- Plug that keeps dust out of a measuring tool's data socket while no lead is connected. Fingers push it in and pull it out.
- The socket's opening is 7 x 4.5 mm with 1 mm corner radii, in the side wall of an ABS housing. Datum: the middle of the opening, on the wall's outer face.
- The wall is 2 mm thick. Behind it, 1.2 mm is free before the guides for the lead's plug, which stand 7 mm apart.
- A circuit board lies level with one long edge of the opening and begins 0.7 mm behind the wall.
- Outside, the housing's front edge starts to round off 4.6 mm from the middle, across the opening's short side.
- The plug must not fall out when the tool is carried.
- Oily hands, 10 to 35 °C; 2,000 a year.

A soft plug can seal by its own squeeze and needs no separate latch, so the cover is injection moulded in TPE.

The plug is 7.25 x 4.75 mm, 0.25 mm larger than the opening each way, and so closes the gap all round. Behind the wall it widens to 8 mm, and the barb at each end hooks 0.5 mm over the wall's inner face. The barbs sit only on the short ends. On the long sides the plug narrows to 4.1 mm there, which keeps it off the circuit board.

The plug ends 3 mm inside the outer face, just short of the guides at 3.2 mm. The barbs slope at 30° to lead in.

A hollow of 4.6 x 2.1 mm, open at the inner end, leaves walls of 1.3 mm, thinner towards the tip, that can give. That lets the barbs pass the opening. The material is soft enough for them to be stripped out of a two-part mould without a side core.

Outside, a flange of 10 x 7.5 mm, 1.5 mm thick, covers the opening's edge by 1.5 mm and stays on the flat of the wall.

The flange alone gives oily fingers nothing to pull by: it lies flat on the wall, and only 0.7 mm of its edge stands upright below the rounding, while the barbs hold the plug. So one short end of the flange runs on into a tab 3 mm long, 5 mm wide and 1.4 mm thick, which rises until its tip stands 1 mm off the wall, so that a fingernail gets under it. The tab's underside is open towards the plug's half of the mould and needs no side core either.

CAD program (CadQuery, mm):

```python
"""Port cover."""

import cadquery as cq

WALL = 2
DRAFT = 1
LID_T = 1.5
PORT_W = 7
PORT_H = 4.5
FLANGE_END = (PORT_W + 3) / 2
TAB_L = 3
TAB_W = 5
TAB_LIFT = 1


def rounded_rect(width, height, radius):
    return cq.Sketch().rect(width, height).vertices().fillet(radius)


cover = (
    cq.Workplane("XY")
    .placeSketch(rounded_rect(PORT_W + 3, PORT_H + 3, 2))
    .extrude(LID_T, taper=DRAFT)
    .faces(">Z")
    .edges()
    .fillet(0.8)
)

# a tab rises from one short end of the flange, so that a fingernail gets under it
tab = (
    cq.Workplane("XY", origin=(FLANGE_END, 0, 0))
    .placeSketch(rounded_rect(2 * TAB_L, TAB_W, 1))
    .extrude(2 * LID_T, taper=DRAFT)
    .intersect(
        cq.Workplane("XZ", origin=(FLANGE_END, 0, 0))
        .polyline([(-1, 0), (-0.5, 0), (TAB_L, TAB_LIFT), (TAB_L, TAB_LIFT + LID_T), (-1, LID_T - 0.2)])
        .close()
        .extrude(TAB_W, both=True)
    )
)

plug = (
    cq.Workplane("XY")
    .placeSketch(rounded_rect(PORT_W + 0.25, PORT_H + 0.25, 1.1))  # tight in the port
    .extrude(-WALL - 0.1)
)

barb = (
    cq.Workplane("XY", origin=(0, 0, -WALL - 0.1))
    .placeSketch(rounded_rect(PORT_W + 1, PORT_H - 0.4, 1))  # a barb at each end hooks behind the wall
    .extrude(-0.9, taper=30)
)

pocket = (
    cq.Workplane("XY")
    .placeSketch(rounded_rect(PORT_W - 2.4, PORT_H - 2.4, 0.5))
    .extrude(-WALL - 1, taper=-DRAFT)
)

result = cover.union(tab).union(plug).union(barb).cut(pocket)
```
